Please design the cover for the inspection windows in a robot's cast-iron base. Each window is 76 × 130 mm with 16 mm corners, in a flat cast seat. A groove 7 mm wide and 3.5 mm deep runs round its edge and holds a closed-cell foam gasket 5 mm thick, which the cover has to press flush. From the window's centre, four M6 threads, 14 mm deep, lie at ±54 mm across the short side and ±45 mm along the long side. At two of the base's four windows, the cast wall of the connector box rises from the seat and cuts slantwise across one corner. From the window's centre, its foot runs straight through two points: 63 mm across and 70.6 mm along, and 48.8 mm across and 80 mm along.

The cover comes off whenever the cables inside are inspected. It keeps out carton dust and splashes from floor cleaning, and carries no other load. Allow 0.1 MPa for the squeezed foam. We need 1,200 a year.

The cover has to squeeze the foam evenly from 5 to 3.5 mm and survive repeated removal. A flat plate does that, laser-cut from S235, tumbled and painted against splashes.

The groove's outside measures 90 × 144 mm. A plate of 126 × 160 mm covers it with 18 mm to spare at the sides, where the screws are, and 8 mm at the ends. Corners of 20 mm would leave nothing sharp to catch a hand or cloth. Beside the connector box, though, they are too full: the corner would overlap the foot of the wall by 0.1 mm, and a cast wall may stand a millimetre further out. The cover would then ride up there and leave the foam loose. Its corners are therefore rounded to 35 mm, which clears the wall by 5.6 mm and still covers the groove by at least 8 mm.

The end strips of foam lie about 24 mm beyond the screws and push with 90 × 7 × 0.1 = 63 N. At 4 mm thick, the plate bends there by a few hundredths of a millimetre, so four screws are enough. Their 6.6 mm holes leave play for threads drilled in a casting. An M6 × 16 screw then has 12 mm in the iron and does not reach the bottom of the thread.

The model, in FreeCAD:

```python
"""Window cover."""

import FreeCAD as App
import Part
from FreeCAD import Vector

CLEARANCE = {3: 3.4, 4: 4.5, 5: 5.5, 6: 6.6, 8: 9, 10: 11, 12: 13.5, 16: 17.5, 20: 24, 24: 26}  # ISO 273
WINDOW_COVER = (126, 160)
WINDOW_COVER_T = 4
WINDOW_COVER_CORNER = 35  # clears the wall of the connector box


def corners(x, y):
    return [(x, y), (-x, y), (-x, -y), (x, -y)]


WINDOW_SCREW_SPOTS = corners(WINDOW_COVER[0] / 2 - 9, 45)

length, width = WINDOW_COVER
plate = Part.makeBox(length, width, WINDOW_COVER_T, Vector(-length / 2, -width / 2, 0))
upright = [e for e in plate.Edges if e.BoundBox.ZLength > WINDOW_COVER_T / 2]
plate = plate.makeFillet(WINDOW_COVER_CORNER, upright)

holes = [
    Part.makeCylinder(CLEARANCE[6] / 2, WINDOW_COVER_T + 2, Vector(x, y, -1))
    for x, y in WINDOW_SCREW_SPOTS
]

result = plate.cut(holes)
Part.show(result)
```
